Two air-bearing feet carry a robot arm during ground tests, and each needs a handwheel that sets its height by ±4 mm under load.

- Datum: the top of the air pad, 102 mm across. The pad tilts by up to 2° on a ball stud and must not touch the wheel.
- The stud is M16 x 2. It has a flat, 14 mm long and 6.5 mm from the axis, centred 14 mm up. Wheel and stud must turn as one.
- The stud screws into a stem above, whose 60 mm neck ends 26 to 34 mm up, depending on the height set.
- The foot carries at most 1.1 kN, and the stud passes this to the stem.
- It must turn by hand or with an 8 mm bar.
- Two are needed a year, for indoor use.

The wheel carries no weight. It only has to turn the stud, which takes about 0.2 x 1,100 N x 16 mm = 3.5 N m. At the rim of a 93 mm wheel that is 76 N, possible by hand but tiring. So three 8.2 mm holes, 26 mm deep and 120° apart, take a bar.

One of these holes runs on to the centre as an M6 thread. A set screw in it bears on the stud's flat and locks the two together, and the bar's hole gives the key its way in.

The underside stands 2.5 mm over the pad, which leaves it about 3° of tilt. On top, a 61 mm recess 8 mm deep takes in the neck over the whole ±4 mm. Below the recess, 23.5 mm of M16 thread remain.

All main faces are round, so the collar is turned from 6061-T6 bar. The cross holes follow in a jig.

The model, in CadQuery:

```python
"""Post collar. z = 0 is the underside of the air pad; the datum, the pad's top, lies at z = 28."""

import cadquery as cq

LEAD_IN = 0.5


def evenly(count, first=0):
    return [first + 360 * k / count for k in range(count)]


def radial_hole(angle, radius, z, d, depth):
    """A cutter that runs inward from a place on a cylinder."""
    return (
        cq.Workplane("YZ", origin=(radius, 0, z))
        .circle(d / 2)
        .extrude(-depth)
        .rotate((0, 0, 0), (0, 0, 1), angle)
    )


PAD_H = 28
COLLAR_D = 93
COLLAR_TOP = 62
NECK_D = 60
STEM_M = 16
POST_TRAVEL = 4
COLLAR_Z = PAD_H + 2.5
COLLAR_FLOOR = COLLAR_TOP - 2 * POST_TRAVEL
TOMMY_D, TOMMY_DEPTH, TOMMY_Z, TOMMY_ANGLES = 8.2, 26, 42, evenly(3, 90)  # holes for a bar; the first leads to the set screw on the stud's flat
POST_SCREW = (6, 12)


def make_post_collar():
    collar = (
        cq.Workplane("XY", origin=(0, 0, COLLAR_Z))
        .circle(COLLAR_D / 2)
        .extrude(COLLAR_TOP - COLLAR_Z)
        .faces("<Z").chamfer(1)
        .faces(">Z").chamfer(5)
        .faces(">Z").workplane()
        .cboreHole(STEM_M, NECK_D + 1, COLLAR_TOP - COLLAR_FLOOR)
        .faces(">Z").edges(cq.selectors.RadiusNthSelector(0)).chamfer(LEAD_IN)
    )
    for angle in TOMMY_ANGLES:
        collar = collar.cut(radial_hole(angle, COLLAR_D / 2, TOMMY_Z, TOMMY_D, TOMMY_DEPTH))
    return collar.cut(radial_hole(TOMMY_ANGLES[0], COLLAR_D / 2, TOMMY_Z, POST_SCREW[0], COLLAR_D / 2))


result = make_post_collar()
```
